- Outermost rib of a drone's wing. It keeps the section's shape just outside the aileron and ends the wing's inner structure; the tip beyond is hollow.
- Datum: chord plane, x forward; y from the aircraft's centre.
- Place: inner face at y = 1,083 mm. The aileron's cut-out ends at y = 1,080.
- Wing section here: leading edge x = 8, trailing edge x = -162, 13.8 mm above and 5.4 mm below the chord plane at its deepest. Skins are 1 mm ASA.
- Two 3 mm plywood webs end against the inner face. A foam core, 8.8 mm deep from the leading edge, ends in line with that face, ahead of the rib.
- Load: about 18 N of lift from the tip.
- Two an aircraft, 400 a year.

With only 18 N to pass on, this rib is there for shape and for glue area. It is 3 mm plywood, laser-cut, which matches the webs and gives each skin a 3 mm wide bond.

The outline follows the inside of the skins with 0.12 mm left for glue, about 17 mm high at its deepest. It carries no slots or holes. Both webs simply butt on its inner face. The foam core ends in line with that face, about 1.3 mm ahead of the rib's nose, and does not touch it. Nothing passes on into the tip.

The nose stops 9 mm behind the leading edge, just clear of the line of the foam core. The tail stops 24 mm ahead of the trailing edge, where the rib is still about 5 mm high. Carried further it would end in a sliver that breaks in handling.

The same piece serves the other wing, since its two faces are alike.

The model, in CadQuery:

```python
"""Tip rib, drawn flat: X forward as in the wing, Y up from the chord plane, Z through the thickness (along the span)."""

import cadquery as cq
from math import radians, tan

UPPER = 1
LOWER = -1
GLUE = 0.12  # bond line between a skin and what stiffens it
PLY = 3
WING_ROWS = ((112, 148, -125, 22, 11), (390, 120, -152, 21, 10.5), (545, 106, -162, 20, 10), (810, 76, -162, 18, 8.5),
             (960, 46, -162, 16.5, 7), (1080, 10, -162, 14, 5.5), (1160, -27, -162, 10.5, 4.5), (1210, -67, -162, 7, 3.5),
             (1238, -108, -161, 4, 2.4), (1250, -142, -156, 1.8, 1.6))
WING_SKIN = 1.0
WING_SHAPE = {UPPER: (0.33, 8.5), LOWER: (0.27, 2)}  # crest as a share of the chord, slope of the flat back
TE_HALF, FLAT_BACK = 1.3, 66
RIB_Y = {"tip": 1083}
RIB_NOSE, RIB_TAIL = 9, 24  # ribs stop short of both edges


def blend(t, a, b, slope_a, slope_b):
    return (1 - t) ** 2 * ((1 + 2 * t) * a + t * slope_a) + t * t * ((3 - 2 * t) * b + (t - 1) * slope_b)


def row_slopes(rows, column):
    rates = [(b[column] - a[column]) / (b[0] - a[0]) for a, b in zip(rows, rows[1:])]
    return [rates[0], *(2 * p * q / (p + q) if p * q > 0 else 0 for p, q in zip(rates, rates[1:])), rates[-1]]


def row_at(rows, x):
    """The sizes at station x, on fair curves that pass through the rows and never overshoot them."""
    k = min(max(sum(r[0] <= x for r in rows) - 1, 0), len(rows) - 2)
    step = rows[k + 1][0] - rows[k][0]
    return [blend((x - rows[k][0]) / step, rows[k][i], rows[k + 1][i], *(s * step for s in row_slopes(rows, i)[k:k + 2])) for i in range(1, len(rows[0]))]


def foil(x, sizes, wall=0.0):
    """Height over the chord of one side of an aerofoil, wall inside the skin: elliptic nose, fair middle, flat back."""
    le, te, high, crest, slope, edge = sizes
    top, flat = le - crest * (le - te), te + min(FLAT_BACK, 0.39 * (le - te))
    rise = min(tan(radians(slope)), (high - edge) / (flat - te + (top - flat) / 3))
    if x >= top:
        return (high - wall) * max(1 - ((x - top) / (le - wall - top)) ** 2, 0) ** 0.5
    if x <= flat:
        return edge + rise * (x - te) - wall
    return blend((x - flat) / (top - flat), edge + rise * (flat - te), high, rise * (top - flat), 0) - wall


def foil_points(sizes, wall, aft, nose, count=20):
    """One side of an aerofoil from nose to aft, as points (x, height)."""
    xs = [nose + (aft - nose) * blend(k / count, 0, 1, 0.5, 1.5) for k in range(count + 1)]
    return [(x, round(foil(x, sizes, wall), 5)) for x in xs]


def wing_foil(y, face):
    le, te, above, below = row_at(WING_ROWS, y)
    return (le, te, above if face == UPPER else below, *WING_SHAPE[face], TE_HALF)


def rib_ends(y):
    """Nose and tail of the rib whose outer face is at y."""
    le, te = row_at(WING_ROWS, y)[:2]
    return le - RIB_NOSE, te + RIB_TAIL


y = RIB_Y["tip"]
thickness = PLY

out = y + thickness
nose, aft = rib_ends(out)
upper = foil_points(wing_foil(out, UPPER), WING_SKIN + GLUE, aft, nose)
lower = [(x, -z) for x, z in foil_points(wing_foil(out, LOWER), WING_SKIN + GLUE, aft, nose)]

result = (
    cq.Workplane("XY")
    .spline(upper, parameters=list(range(len(upper))))
    .lineTo(*lower[-1])
    .spline(lower[::-1], parameters=list(range(len(lower))))
    .close()
    .extrude(thickness)
)
```
